Each jaw of a hand-held wooden claw swings between two of these parts, which hang from the claw's base. Radii are from the claw's centre line and heights from the top of the base.

**Interfaces**
- Pivot at radius 50 mm, height −25 mm. A round wooden bush, 9.5 mm in diameter and 3 mm long, turns in this part through 36 degrees.
- Middle base plate, from −15 to −12 mm, with a 12 x 3 mm mortise from radius 45 to 57 mm.
- Top base plate, from −3 to 0 mm, with a 5.5 x 3 mm mortise from radius 48.5 to 54 mm.
- The end walls of both mortises bow inward to crests, 11.7 and 5.2 mm apart, which the tenons crush as they go in.

**Load**
- Up to 75 N at the pivot in a hard squeeze, mostly toward the centre line and up into the base.

**Room**
- Between radius 38 and 68 mm.

It must push in by hand without glue. We need 9,000 a year.

The load lies in the part's own plane, so a flat plate carries it edge-on. Laser-cut 3 mm plywood fits both mortises and the bush's length.

The lower end is a 10 mm radius around the pivot. The hole is 9.8 mm, giving the bush 0.3 mm of play and leaving 5.1 mm of wood around it. From there the plate goes up 20 mm wide and butts against the middle base plate, with shoulders on both sides of its tenon. The upward part of the load goes into those shoulders, so the press fit has only to keep the bracket from dropping out.

The 12 mm tenon runs on to the underside of the top plate, where a 5.5 mm nib enters the second mortise. Two plates 12 mm apart stop the bracket from rocking. At the middle plate the bending stress is 75 × 10/(3 × 12²/6) = 10.4 MPa. Both tenon ends have lead-ins.

The model, in FreeCAD:

```python
"""Jaw bracket, drawn lying flat: x is the radius from the claw's centre line, y the height from the top of the base (_Z)."""

import FreeCAD as App
import Part
from FreeCAD import Vector

SHEET = 3
LEAD = 0.6  # length of the lead-in on both tenons
DISC_Z = -SHEET
STAR_Z = -15
PIN_HOLE_D = 9.8
ROOT_R, ROOT_Z = 50, -25
BRACKET_R = 10
BRACKET_TENON, BRACKET_NIB = (45, 57), (48.5, 54)


def mirrored(half):
    """A closed outline from its right half, which is given from bottom to top."""
    outline = [*half, *[(-x, y) for x, y in reversed(half) if x]]
    return [*outline, outline[0]]


def tenon(width, length=SHEET):
    """Stands on the origin along +y, with a lead-in at its end."""
    half = [(width / 2, 0), (width / 2, length - LEAD), (width / 2 - LEAD / 2, length)]
    outline = Part.makePolygon([Vector(x, y, 0) for x, y in mirrored(half)])
    return Part.Face(outline).extrude(Vector(0, 0, SHEET))


right, left = ROOT_R + BRACKET_R, ROOT_R - BRACKET_R
sides = Part.makePolygon([
    Vector(right, ROOT_Z, 0),
    Vector(right, STAR_Z, 0),
    Vector(left, STAR_Z, 0),
    Vector(left, ROOT_Z, 0),
])
round_end = Part.Arc(
    Vector(left, ROOT_Z, 0), Vector(ROOT_R, ROOT_Z - BRACKET_R, 0), Vector(right, ROOT_Z, 0)
).toShape()
root = Part.Face(Part.Wire([*sides.Edges, round_end])).extrude(Vector(0, 0, SHEET))
root = root.cut(Part.makeCylinder(PIN_HOLE_D / 2, SHEET, Vector(ROOT_R, ROOT_Z, 0)))

long_tenon = tenon(BRACKET_TENON[1] - BRACKET_TENON[0], DISC_Z - STAR_Z)
long_tenon.translate(Vector(sum(BRACKET_TENON) / 2, STAR_Z, 0))
nib = tenon(BRACKET_NIB[1] - BRACKET_NIB[0])
nib.translate(Vector(sum(BRACKET_NIB) / 2, DISC_Z, 0))

bracket = root.fuse(long_tenon).fuse(nib).removeSplitter()

result = bracket
Part.show(result)
```
